The housing encloses a mower's blade and carries its engine. Origin: crankshaft axis, top surface; y runs rearward.

- Blade: 500 mm circle, cutting 89 mm down. Keep stones in at the sides and rear; grass enters in front.
- Engine: three M8 feet on a 203 mm circle, one directly behind the shaft; 56 mm boss through the top. It stands on a 4 mm ring welded to the top, 236 mm outside and 166 mm inside.
- Alternator at y 195.5: M8 bolts at x ±92. Its pulley and screw heads, within 94 mm diameter, pass through and shift 11 mm fore and aft.
- Belt guard: M5 at x ±73, y -10, 131 and 260.
- Solenoid: M6 at x -160, y 93 and 147.
- Flap rod: 8 mm, y -360, 20 mm down.
- Rear skirt: five M6 at 105 mm pitch, 76 mm down.
- Lift cranks and their tabs need everything beyond x ±243.5 behind y 123.
- Step plates: two, 3 mm thick and 93 mm deep, welded in at y 120 to 123, from x ±237.5 to ±262.
- Engine jolts: 470 N. Wet grass; 400 a year.

Sheet folded on a brake suits 400 a year and gives top and walls from one blank. I use 3 mm S235.

The side walls stand 262 mm from the centre, which leaves 9 mm beside the blade. They reach 93 mm down, 4 mm below the cut. Behind y = 120 the housing narrows to 243.5 mm each side, so the cranks can dip beside it. The blade circle has already curved inward there. The folded sheet leaves a gap 15.5 mm wide at each step, open to the rear; the step plates must be welded in before the blade ever turns, or stones fly out there. The rear wall closes the tail, with 0.5 mm corner gaps for welding. The front stays open, and a 27 mm lip at 45 degrees stiffens its edge.

A 70 mm hole clears the engine boss. The alternator's opening is a 122 × 100 mm slot, which leaves over 2 mm round the screw heads at both ends of the adjustment. The belt guard's holes are 6.4 mm for clinch nuts, because the front pair lies under the engine, where nobody can hold loose nuts. These stand 2 mm above the sheet, inside the engine's 4 mm ring.

The model, in CadQuery:

```python
"""Deck. Steel walls close it at both sides and behind, down past the blade, once a separate plate is welded into each step at TAIL_Y; the rear corners are welded too."""

from math import cos, radians, sin, tan
import cadquery as cq

SIDES = (1, -1)  # left, right
HEAVY = 8
CLEAR = {3: 3.4, 4: 4.5, 5: 5.5, 6: 6.6, 8: 9, 10: 11}  # ISO 273 medium
CLINCH_HOLE = {4: 5.4, 5: 6.4, 6: 8.7}
TUBE_W = 30
FRAME_X = 292
RAIL_IN = FRAME_X - TUBE_W
BUSH_FLANGE = 1
PIVOT_PLAY = 0.5
CRANK_X = RAIL_IN - BUSH_FLANGE - PIVOT_PLAY - HEAVY
DECK_T, DECK_X, DECK_Y, DECK_DEPTH = 3, 262, (-372, 340), 93
TAIL_Y = 120  # behind this line the deck is narrower, and the rear cranks dip beside it
TAB_X = CRANK_X - 1 - HEAVY
LIP_L, LIP_ANGLE, CORNER_GAP = 27, 45, 0.5
ROD_Y = -360
ROD_DROP = 20
SKIRT_SCREWS = (-210, -105, 0, 105, 210)
SKIRT_DROP = 76
CRANK_HOLE = 70
ENGINE_FEET = [(101.5 * cos(radians(a)), 101.5 * sin(radians(a))) for a in (90, 210, 330)]  # 203 bolt circle
ALT_Y = 195.5
MOUNT_X = 92
GUARD_SCREWS = [(s * 73, y) for s in SIDES for y in (-10, 131, 260)]  # their nuts stand clear of the alternator mount's swing
SOLENOID_AT, SOLENOID_SCREWS = (-160, 120), 27


def polar(r, angle, centre=(0, 0)):
    return (centre[0] + r * cos(radians(angle)), centre[1] + r * sin(radians(angle)))


def block(x, y, z):
    """A block between limits."""
    x, y, z = sorted(x), sorted(y), sorted(z)
    return cq.Workplane("XY", origin=(x[0], y[0], z[0])).box(x[1] - x[0], y[1] - y[0], z[1] - z[0], centered=False)


def channel(x, start, end):
    """The top sheet with a wall bent down at each side."""
    outer = block((-x, x), (start, end), (-DECK_DEPTH, 0)).edges("|Y and >Z").fillet(bend)
    inner = block((DECK_T - x, x - DECK_T), (start, end), (-DECK_DEPTH, -DECK_T)).edges("|Y and >Z").fillet(DECK_T)
    return outer.cut(inner)


def drill(d, *places):
    """Cutters for holes down through the top sheet."""
    return cq.Workplane("XY").pushPoints(places).circle(d / 2).extrude(-DECK_T)


front, rear, bend = *DECK_Y, 2 * DECK_T
tail = TAIL_Y + DECK_T
lip_start = front + bend * tan(radians(LIP_ANGLE / 2))

# top sheet and front lip
centre = (lip_start, -bend)
tip = polar(LIP_L, 180 + LIP_ANGLE, (front, 0))
lip = (
    cq.Workplane("YZ")
    .moveTo(TAIL_Y, 0)
    .lineTo(lip_start, 0)
    .threePointArc(polar(bend, 90 + LIP_ANGLE / 2, centre), polar(bend, 90 + LIP_ANGLE, centre))
    .lineTo(*tip)
    .lineTo(*polar(DECK_T, LIP_ANGLE - 90, tip))
    .lineTo(*polar(DECK_T, 90 + LIP_ANGLE, centre))
    .threePointArc(polar(DECK_T, 90 + LIP_ANGLE / 2, centre), (lip_start, -DECK_T))
    .lineTo(TAIL_Y, -DECK_T)
    .close()
    .extrude(DECK_X - bend, both=True)
)

# rear sheet and skirt
skirt_x = (bend - TAB_X, TAB_X - bend)
skirt = (
    block(skirt_x, (TAIL_Y, rear), (-DECK_DEPTH, 0))
    .edges(">Y and >Z")
    .fillet(bend)
    .cut(
        block(skirt_x, (TAIL_Y, rear - DECK_T), (-DECK_DEPTH, -DECK_T))
        .edges(">Y and >Z")
        .fillet(DECK_T)
    )
)

deck = (
    channel(DECK_X, lip_start, TAIL_Y)
    .union(lip)
    .union(skirt)
    .union(channel(TAB_X, tail, rear - bend))
)

# the walls reach closer to the rear corners below the bends
wall_x = TAB_X - DECK_T - CORNER_GAP
deck = deck.union(block((-wall_x, wall_x), (rear - DECK_T, rear), (-DECK_DEPTH, -bend - 1)))
for s in SIDES:
    deck = deck.union(
        block((s * (TAB_X - DECK_T), s * TAB_X), (tail, rear - DECK_T - CORNER_GAP), (-DECK_DEPTH, -bend - 1))
    )

# holes in the walls
rod_holes = (
    cq.Workplane("YZ", origin=(-DECK_X, 0, 0))
    .center(ROD_Y, -ROD_DROP)
    .circle(CLEAR[8] / 2)
    .extrude(2 * DECK_X)
)
skirt_holes = (
    cq.Workplane("XZ", origin=(0, rear, 0))
    .pushPoints([(x, -SKIRT_DROP) for x in SKIRT_SCREWS])
    .circle(CLEAR[6] / 2)
    .extrude(DECK_T)
)
deck = deck.cut(rod_holes).cut(skirt_holes)

# holes in the top
deck = (
    deck.cut(drill(CRANK_HOLE, (0, 0)))
    .cut(cq.Workplane("XY").center(0, ALT_Y).slot2D(122, 100, 90).extrude(-DECK_T))
    .cut(drill(CLEAR[8], *ENGINE_FEET, *[(s * MOUNT_X, ALT_Y) for s in SIDES]))
    .cut(drill(CLINCH_HOLE[5], *GUARD_SCREWS))
    .cut(drill(CLEAR[6], *[(SOLENOID_AT[0], SOLENOID_AT[1] + s * SOLENOID_SCREWS) for s in SIDES]))
)

result = deck
```
